- Passes the force of two nested coil springs to a grease cylinder in a track tensioner.
- Datum: the front face of the cylinder's collar. The collar is 68 in diameter and 8 thick; ahead of it the barrel is 57 in diameter.
- Outer spring: 140 outside, wire 22; its end stands 4.5 ahead of the datum, and it must be kept central.
- Inner spring: 92 outside, wire 16; its end stands 7.5 ahead.
- The cylinder's rear end meets a bulkhead at full retraction. The seat must not touch it first.
- All this slides in a housing 146 wide inside.
- Load: 27 kN at rest and 40 kN at full recoil, of which the outer spring gives 25.5 kN.
- Greasy, some damp. 80 a year.

Everything it touches is round, so the seat is a ring turned from a slug of S355. The load never reverses and nothing rubs hard, so it needs no hardening.

The ring is 140 mm across, like the outer spring, and leaves 3 mm to each wall. A 95 mm spigot, 3 mm high, fits inside that spring with half a millimetre all round and keeps it central. The inner spring stands on top of the spigot.

Length is scarce, so the collar is sunk into the ring's back. The recess is 69 mm wide and 7.5 mm deep, half a millimetre less than the collar's thickness. The cylinder therefore reaches the bulkhead first, and the seat never takes that blow.

The bore is 57.5 mm, to slip over the barrel. Outside its chamfer that leaves a shoulder of about 940 mm² on the collar, which bears 40 kN at some 42 MPa. The body is 12 mm thick under the outer spring.

The model, in OpenSCAD:

```openscad
// Spring seat. z runs ahead from its rear face; the brief's datum, the front face of the collar, is at z = 7.5.

$fn = 180;

SEAT_T = 12;
SPIGOT_H = 3;
SEAT_PLAY = 0.5;
SPRING_L = 183;
OUTER_SPRING = [22, 140, 4.5, SPRING_L + SPIGOT_H, 242];
BARREL_D = 57;
BARREL_COLLAR_D = 68;
BARREL_COLLAR_T = 8;
SEAT_RECESS = [
    [BARREL_COLLAR_D / 2 + SEAT_PLAY, 0],
    [BARREL_COLLAR_D / 2 + SEAT_PLAY, BARREL_COLLAR_T - SEAT_PLAY]
];
SEAT_BORE = [
    [(BARREL_D + SEAT_PLAY) / 2 + 0.5, BARREL_COLLAR_T - SEAT_PLAY],
    [(BARREL_D + SEAT_PLAY) / 2, BARREL_COLLAR_T],
    [(BARREL_D + SEAT_PLAY) / 2, SEAT_T + SPIGOT_H]
];
SEAT_D = OUTER_SPRING[1];
SPIGOT_R = OUTER_SPRING[1] / 2 - OUTER_SPRING[0] - SEAT_PLAY;
SEAT_FACE = [
    [SPIGOT_R - 1, SEAT_T + SPIGOT_H],
    [SPIGOT_R, SEAT_T + SPIGOT_H - 1],
    [SPIGOT_R, SEAT_T],
    [SEAT_D / 2, SEAT_T]
];

// A half section (r, z), to revolve about Z.
module section(points) {
    polygon(points);
}

module seat() {
    rotate_extrude()
        section(concat(SEAT_RECESS, SEAT_BORE, SEAT_FACE, [[SEAT_D / 2, 0]]));
}

seat();
```
